Design the link between a robot's elbow and its first wrist joint. Take the wrist joint's axis as z, with z = 0 at its seam.

**Wrist end:** a drive unit 64 mm across enters from z = 0 and bears with its back face at z = 69. Six M3 screws on a 57 mm circle and a 3 mm dowel hold it from behind. A 48 mm pilot on that face, 2 mm high, centres it. Its brake, 46 mm across, stands out beyond that face. Its output flange, 79 mm across and 5 mm thick, turns just inside the seam, from z = 0 to 5. A drive board, 69 mm across, stands at z = 97 on three M3 standoffs on a 57 mm circle. An 88 mm cap on three M2.5 screws closes the end at z = 107.

**Elbow end:** the elbow's axis is parallel, at x = 586. Its output flange meets the link at z = -6.5 from below, with a 78 mm pilot, eight M4 screws on a 97 mm circle and a 4 mm dowel. The seam there is 116 mm across.

Wires run inside from end to end. The elbow can load the link with 200 N m. Coolant mist surrounds it, and people may touch it. We build 100 a year.

A long hollow link with a tee at one end and a bend at the other suits sand casting round a core. A single piece has no seam between its ends for mist to enter. I choose A356, heat-treated, then milled at both ends and painted.

The tube is 85 mm across at the wrist and 90 mm where the bend starts, with 4 mm walls. At its slimmer end the section modulus is 19.7 cm³, so 200 N m gives 10 MPa, far below the alloy's yield. From 64 mm before the elbow's axis it turns through a quarter bend and widens to the elbow's 116 mm.

Inside the wrist barrel a 6 mm ledge with a 48 mm bore carries the drive unit and lets the brake pass. The ledge is cut away towards the tube, which leaves the wires a way through. The elbow face has 9 mm of metal for the M4 threads. A machined seat at the wrist's seam takes a lip seal, and bosses take the cap's screws.

The model, in CadQuery:

```python
"""Forearm."""

import math
import cadquery as cq


class JointSize:
    """One size of joint. z runs along its axis, from the seam (0) to the cap; the shell's branch points along +x."""

    def __init__(self, d, length, branch_at, cap_screws, cap_screw, wall, screw, screws, flange_t, flange_pcd,
                 spigot, dish, body, body_pcd, gear_l, stator_l, brake_d, ledge_t, board_pcd):
        self.d = d  # shell
        self.length = length  # seam to the top of the cap
        self.branch_at = branch_at
        self.cap_screws = cap_screws
        self.cap_screw = cap_screw
        # all that the shell hides, from here on
        self.wall = wall
        self.screw = screw
        self.screws = screws
        self.flange_t = flange_t
        self.flange_pcd = flange_pcd
        self.spigot = spigot
        self.dish = dish  # how deep the gear's output stands in the flange
        self.body = body  # gear and motor housing
        self.body_pcd = body_pcd
        self.gear_l = gear_l
        self.stator_l = stator_l
        self.brake_d = brake_d
        self.ledge_t = ledge_t
        self.board_pcd = board_pcd

    step = property(lambda j: 360 / j.screws)
    throat = property(lambda j: j.d - 2 * j.wall + 1)
    track = property(lambda j: j.throat - 2)  # on which the seam seal's lip runs
    mouth = property(lambda j: j.track + 2 * SEAL_H)  # the seal's seat
    ledge_bore = property(lambda j: j.brake_d + 2)
    cap_pcd = property(lambda j: j.d - 4 * j.cap_screw + 1)
    z_gear = property(lambda j: j.flange_t - j.dish)
    z_motor = property(lambda j: j.z_gear + j.gear_l)
    z_stator = property(lambda j: j.z_motor + BEARING_W + 2)
    z_carrier = property(lambda j: j.z_stator + j.stator_l + 3)
    z_ledge = property(lambda j: j.z_carrier + CARRIER_T)
    z_deck = property(lambda j: j.z_ledge + j.ledge_t)
    z_rim = property(lambda j: j.length - CAP_T)


LARGE = JointSize(d=146, length=177, branch_at=94, cap_screws=4, cap_screw=3, wall=5, screw=5, screws=8,
                  flange_t=8, flange_pcd=125, spigot=102, dish=9, body=114, body_pcd=103,
                  gear_l=57, stator_l=46, brake_d=70, ledge_t=9, board_pcd=104)
MEDIUM = JointSize(d=116, length=139, branch_at=75, cap_screws=3, cap_screw=3, wall=4.5, screw=4, screws=8,
                   flange_t=7, flange_pcd=97, spigot=78, dish=10, body=88, body_pcd=79,
                   gear_l=46, stator_l=32, brake_d=64, ledge_t=7, board_pcd=82)
SMALL = JointSize(d=88, length=112, branch_at=58.5, cap_screws=3, cap_screw=2.5, wall=4, screw=3, screws=6,
                  flange_t=5, flange_pcd=72, spigot=56, dish=2, body=64, body_pcd=57,
                  gear_l=28, stator_l=20, brake_d=46, ledge_t=6, board_pcd=57)
FOREARM = 586
WRIST_OFFSET = 159
WRIST_L = 114
SEAM, CAP_T, BLEND = 0.6, 5, 4
BEARING_W = 7
CARRIER_T = 6
SEAL_H = 2.5
SEAL_W = 4
SPOT = 1.5
LEAD_IN, DOWEL_GRIP, DOWEL_PLAY = 0.5, 0.02, 0.02  # both of a dowel's holes are reamed: one grips it, one slips over it
SHOULDER_BRANCH = 91
WRIST_BRANCH = WRIST_L - SMALL.branch_at
FOREARM_D, BEND_RUN = (85, 90), 64  # at the wrist and at the elbow; where the bend starts
ELBOW_STEP = SHOULDER_BRANCH + LARGE.branch_at - MEDIUM.branch_at - WRIST_OFFSET + WRIST_BRANCH  # along z, between the seams of elbow and wrist
PITCH = {2.5: 0.45, 3: 0.5}
CLEAR = {3: 3.4, 4: 4.5, 5: 5.5}

ELBOW_FACE = cq.Plane(origin=(FOREARM, 0, -ELBOW_STEP), xDir=(-1, 0, 0), normal=(0, 0, -1))  # in the forearm


def turned(profile, at=cq.Location()):
    """Revolves a profile of (diameter, z) about the z axis of at."""
    body = (
        cq.Workplane("XZ")
        .polyline([(d / 2, z) for d, z in profile])
        .close()
        .revolve(360, (0, 0, 0), (0, 1, 0))
    )
    return cq.Workplane(obj=body.val().moved(at))


def ring(d, bore, z0, z1):
    return turned([(bore, z0), (d, z0), (d, z1), (bore, z1)])


def level(z):
    return cq.Workplane("XY", origin=(0, 0, z))


def tee(j, radius, branch):
    """Barrel and branch; branch: (diameter, distance from the axis) along it."""
    barrel = level(SEAM).circle(radius).extrude(j.z_rim - SEAM).rotate((0, 0, 0), (0, 0, 1), 180)
    branch_axis = cq.Location(cq.Vector(0, 0, j.branch_at), cq.Vector(0, 1, 0), 90)
    return barrel.union(turned([(0, 0), *branch, (0, branch[-1][1])], branch_axis))


def tee_skin(j, branch):
    """Barrel and branch, blended; branch: (diameter, distance from the axis) along it."""
    return tee(j, j.d / 2, branch).edges("%BSPLINE").fillet(BLEND)


def tee_room(j, branch):
    """The cored room in a shell, round the ledge that carries the cartridge and the bosses for the cap"""
    ledge = ring(j.d - 2, j.ledge_bore, j.z_ledge - SPOT, j.z_deck + SPOT).cut(
        # the wires' way into the branch
        cq.Workplane("XY", origin=(j.body / 2 + 2.5, 0, 0)).box(j.d, j.d, j.length, centered=(False, True, False))
    )
    room = tee(j, j.d / 2 - j.wall, branch).cut(ledge)
    boss_d = 3 * j.cap_screw
    for k in range(j.cap_screws):
        angle = math.radians((180 + 360 * k) / j.cap_screws)
        place = cq.Vector(j.cap_pcd / 2 * math.cos(angle), j.cap_pcd / 2 * math.sin(angle), j.z_rim)
        room = room.cut(
            turned([(0, 0), (boss_d, 0), (boss_d, -10), (boss_d - 6, -13), (0, -13)], cq.Location(place))
        )
    return room


def shell_seats(body, j):
    """The machined faces of a shell: the seal's seat, both sides of the ledge with its dowel hole, and the threads for board and cap."""
    body = (
        body
        .cut(turned([(0, SEAM), (j.mouth + 2 * LEAD_IN, SEAM), (j.mouth, SEAM + LEAD_IN), (j.mouth, SEAM + SEAL_W),
                     (j.throat, SEAM + SEAL_W), (j.throat, j.flange_t + 1), (0, j.flange_t + 1)]))
        .cut(turned([(0, j.z_ledge), (j.ledge_bore + 2 * LEAD_IN, j.z_ledge),
                     (j.ledge_bore, j.z_ledge + LEAD_IN), (0, j.z_ledge + LEAD_IN)]))
        .cut(ring(j.body + 1, 0, j.z_ledge - SPOT, j.z_ledge))
        .cut(ring(j.body + 1, 0, j.z_deck, j.z_deck + SPOT))
    )
    deck, rim = level(j.z_deck), level(j.z_rim)
    cap_start = 180 / j.cap_screws
    return (
        body
        .copyWorkplane(deck)
        .polarArray(j.body_pcd / 2, j.step / 2, 360, j.screws)
        .hole(CLEAR[j.screw], j.ledge_t)
        # the dowel clocks gear, motor housing, carrier and shell, opposite the motor's leads
        .copyWorkplane(deck)
        .pushPoints([(-j.body_pcd / 2, 0)])
        .hole(j.screw + DOWEL_PLAY, j.ledge_t)
        .copyWorkplane(deck)
        .polarArray(j.board_pcd / 2, 0, 360, 3)
        .hole(3, j.ledge_t)
        # blind threads, with the core hole running on
        .copyWorkplane(rim)
        .polarArray(j.cap_pcd / 2, cap_start, 360, j.cap_screws)
        .hole(j.cap_screw, 6.5)
        .copyWorkplane(rim)
        .polarArray(j.cap_pcd / 2, cap_start, 360, j.cap_screws)
        .hole(j.cap_screw - PITCH[j.cap_screw], 6.5 + 2 * PITCH[j.cap_screw])
    )


def output_seat(body, j, face, depth):
    """What an output flange is bolted to: pilot bore, ring of threads and dowel hole."""
    pilot = turned([(0, 0), (j.spigot + 2 * LEAD_IN, 0), (j.spigot, -LEAD_IN), (j.spigot, -depth), (0, -depth)],
                   cq.Location(face))
    return (
        body
        .cut(pilot)
        .copyWorkplane(cq.Workplane(face))
        .polarArray(j.flange_pcd / 2, j.step / 2, 360, j.screws)
        .hole(j.screw, depth)
        .copyWorkplane(cq.Workplane(face))
        .pushPoints([(j.flange_pcd / 2, 0)])
        .hole(j.screw - DOWEL_GRIP, j.screw + 2)
    )


def seat_depth(screw):
    return 2 * screw + 1


FOREARM_TEE = tuple(((FOREARM_D[0] - less, 0), (FOREARM_D[1] - less, FOREARM - BEND_RUN)) for less in (0, 2 * SMALL.wall))


def elbow_bend(wall):
    """The forearm's quarter bend, from its tube to the elbow's seam: round sections fanned about the throat."""
    r0, r1, z0, z1 = FOREARM_D[1] / 2, MEDIUM.d / 2, SMALL.branch_at, -ELBOW_STEP
    sections = []
    for k in range(9):
        s, c = math.sin(k * math.pi / 16), math.cos(k * math.pi / 16)
        throat = cq.Vector(FOREARM - BEND_RUN + (BEND_RUN - r1) * s, 0, z1 + (z0 - r0 - z1) * c)
        back = cq.Vector(FOREARM - BEND_RUN + (BEND_RUN + r1) * s, 0, z1 + (z0 + r0 - z1) * c)
        across = back - throat
        plane = cq.Plane(origin=(throat + back) * 0.5, xDir=across * -1, normal=(across.z, 0, -across.x))
        sections.append(cq.Workplane(plane).circle(across.Length / 2 - wall).val())
    return cq.Workplane(obj=cq.Solid.makeLoft(sections))


def forearm_room():
    above_seat = cq.Workplane("XY", origin=(FOREARM, 0, seat_depth(MEDIUM.screw) - ELBOW_STEP)).box(
        2 * MEDIUM.d, 2 * MEDIUM.d, 2 * MEDIUM.d, centered=(True, True, False)
    )
    return elbow_bend(SMALL.wall).intersect(above_seat).union(tee_room(SMALL, FOREARM_TEE[1]))


arm = tee_skin(SMALL, FOREARM_TEE[0]).union(elbow_bend(0)).cut(forearm_room())
arm = shell_seats(arm, SMALL)
arm = output_seat(arm, MEDIUM, ELBOW_FACE, seat_depth(MEDIUM.screw))

result = arm
```
